Two toothed belts run side by side inside a robot's forearm, and one cross shaft has to tighten both with a pair of rollers.

The forearm's two plates have inner faces at ±45 mm from its middle. Each has a slot, 4.5 mm wide, along which the shaft is moved by hand and then clamped from outside. The rollers are designed by another engineer: 12 mm wide, with an 8.1 mm bore, centred on the belts at ±35.5 mm. They turn freely on the shaft and need 0.2 mm of side play, but mustn't creep along it. Each belt presses its roller with up to 80 N.

The rollers turn slowly, and there is no dirt or water. Plan for 150 shafts a year.

The shaft has to span the plates, hold two rollers in place and be clamped in any position along the slots. Bright bar of 8 mm in free-cutting steel already has the diameter for the rollers, so it is only cut to 90 mm, grooved and tapped.

Its ends butt against the plates' inner faces. An M4 thread, 8 mm deep in each end, takes a screw through the slot that clamps the plate against the shaft.

Four grooves, 6 mm in diameter and 0.75 mm wide, take E-clips on both sides of each roller. Their inner edges are 12.2 mm apart, which gives the play.

Bending is greatest from the rollers inward: 80 x 9.5 = 760 N mm, or 760 / 21 = 36 MPa in the inner grooves. At the outer grooves the thread leaves a 1 mm wall, but bending there is only 80 x 3.4 = 272 N mm, or 16 MPa. The grooves are turned before the shaft is blackened.

CAD program (CadQuery, mm):

```python
"""Forearm tension shaft."""

import cadquery as cq

LEAD = 0.3  # lead-in chamfer
PLAY = 0.2  # end play of what turns on a shaft
PITCH = {2: 0.4, 3: 0.5, 4: 0.7, 5: 0.8, 6: 1}  # coarse threads
ECLIP_GROOVE = 6
ECLIP_SLOT = 0.75
BELT_W = 10
FORE_Y = 45
TENSION_D = 8
ROLLER_W = BELT_W + 2
FORE_BELT_Y = 35.5
SIDES = (1, -1)


def tapped(body, end, d, depth):
    """A blind thread, and the tap drill's hole beyond it."""
    body = body.faces(end).workplane().hole(d, depth)
    return body.faces(end).workplane().hole(d - PITCH[d], depth + 3 * PITCH[d])


def clip_places(belts, width):
    """The inner faces of the E-clips beside each roller, and the way that each lies from there."""
    return [(y + s * (width / 2 + PLAY / 2), s) for y in belts for s in SIDES]


half = FORE_Y
belts = (FORE_BELT_Y, -FORE_BELT_Y)
width = ROLLER_W

shaft = (
    cq.Workplane("XY")
    .circle(TENSION_D / 2)
    .extrude(half, both=True)
    .faces("<Z or >Z")
    .edges()
    .chamfer(LEAD)
)
for z, s in clip_places(belts, width):
    groove = (
        cq.Workplane("XY", origin=(0, 0, z))
        .circle(TENSION_D / 2 + 1)
        .circle(ECLIP_GROOVE / 2)
        .extrude(s * ECLIP_SLOT)
    )
    shaft = shaft.cut(groove)
for end in (">Z", "<Z"):
    shaft = tapped(shaft, end, 4, 8)

result = shaft
```
